Behind the hood of a driverless stacker a chain and pulleys run up and down between the mast rails. Staff work at the deck in front of them. Design the screen that keeps hands out; technicians want to watch the chain through it.

Datum is the midpoint between the lower two of four steel posts. The posts stand 238 mm each side, with the upper two 752 mm above, and their flat ends have M8 threads. The rails' outer faces are 267 mm each side. The deck is 44 mm below the datum, and a cross piece starts 69 mm above the upper posts, with its back 42 mm in front of the posts' ends and cables passing under one end of it. The posts are 28 mm long and stand on the rails' front faces. The nearest pulley passes 10 mm behind the posts' ends and rises behind the cross piece; the carriage runs 38 mm behind them. Indoor temperatures vary by up to 30 °C. The screen comes off for service with one tool. Sixty a year.

To be seen through and take knocks, the screen is clear polycarbonate: a flat 5 mm sheet, routed to shape and needing no tool.

It is 572 x 831 mm. That covers the rails and 19 mm beyond on each side, and leaves 6 mm to the deck and 28 mm to the cross piece, so it can be eased forwards and slid out to one side. The corners are rounded to 15 mm.

Polycarbonate grows more than steel, by about 1.2 mm over 752 mm and 30 °C. The holes are therefore 10.5 mm for M8 screws, which gives 1.25 mm each way, and washers cover them.

At the deck a finger would fit through a gap of 12 mm and reach the carriage, hence the 6 mm.

The sheet alone does not keep hands out at its sides and top. It stands 28 mm off the rails, so a flat hand would pass in from either side, and also over the top, where the pulley rises 10 mm behind the sheet. The mast's designer is therefore asked for a strip 24 mm deep along each rail's outer edge, behind the sheet, running from the deck past the sheet's top up to the cross piece, and for an angle on the cross piece that reaches back to the sheet's plane and down 24 mm. Both are notched closely round the cables and leave 4 mm to the sheet. The screen keeps hands out only with them in place.

The weak point is bending. Held at four points, the sheet gives about 0.6 mm per newton at the middle, so some 15 N closes the 10 mm to the pulley. It then rubs but still keeps fingers out. A stiffer screen would need a thicker sheet, more posts or a frame.

The part in build123d (millimetres):

```python
"""Guard: x runs across, y up from the floor, z from the posts' ends toward the staff; the brief's datum is at y = 922."""

from math import acos, sin, tan
from build123d import *

GUARD_X = 286
GUARD_Z = (884, 1715)  # 6 mm above the deck, to keep fingers out
GUARD_T = 5
GUARD_POSTS = [(x, z) for x in (-238, 238) for z in (922, 1674)]
UP = (0, 0, 1)


def rounded_line(corners, closed=False):
    """Straights and arcs through corners (u, v) or (u, v, radius)."""
    points, marks = [Vector(c[0], c[1]) for c in corners], []
    for k, (corner, p) in enumerate(zip(corners, points)):
        if len(corner) < 3:
            marks.append((p, None, p))
            continue
        a, b = (points[k - 1] - p).normalized(), (points[(k + 1) % len(points)] - p).normalized()
        half, r = acos(a.dot(b)) / 2, corner[2]
        marks.append((p + a * (r / tan(half)), p + (a + b).normalized() * (r / sin(half) - r), p + b * (r / tan(half))))
    edges = []
    for k, (start, middle, end) in enumerate(marks):
        if middle is not None:
            edges.append(Edge.make_three_point_arc(start, middle, end))
        if closed or k + 1 < len(marks):
            edges.append(Edge.make_line(end, marks[(k + 1) % len(marks)][0]))
    return edges


def outline(corners):
    """The face inside rounded corners."""
    return Face(Wire(rounded_line(corners, closed=True)))


def frame_of(u0, u1, v0, v1, r=None):
    return [(u, v, r) if r else (u, v) for u, v in ((u0, v0), (u1, v0), (u1, v1), (u0, v1))]


corners = frame_of(-GUARD_X, GUARD_X, *GUARD_Z, 15)
t = GUARD_T
holes = [(10.5, GUARD_POSTS)]
windows = ()

with BuildPart() as piece:
    with BuildSketch():
        add(outline(corners))
        for d, spots in holes:
            with Locations(*spots):
                Circle(d / 2, mode=Mode.SUBTRACT)
        for window in windows:
            add(outline(window), mode=Mode.SUBTRACT)
    extrude(amount=t, dir=UP)

result = piece.part
```
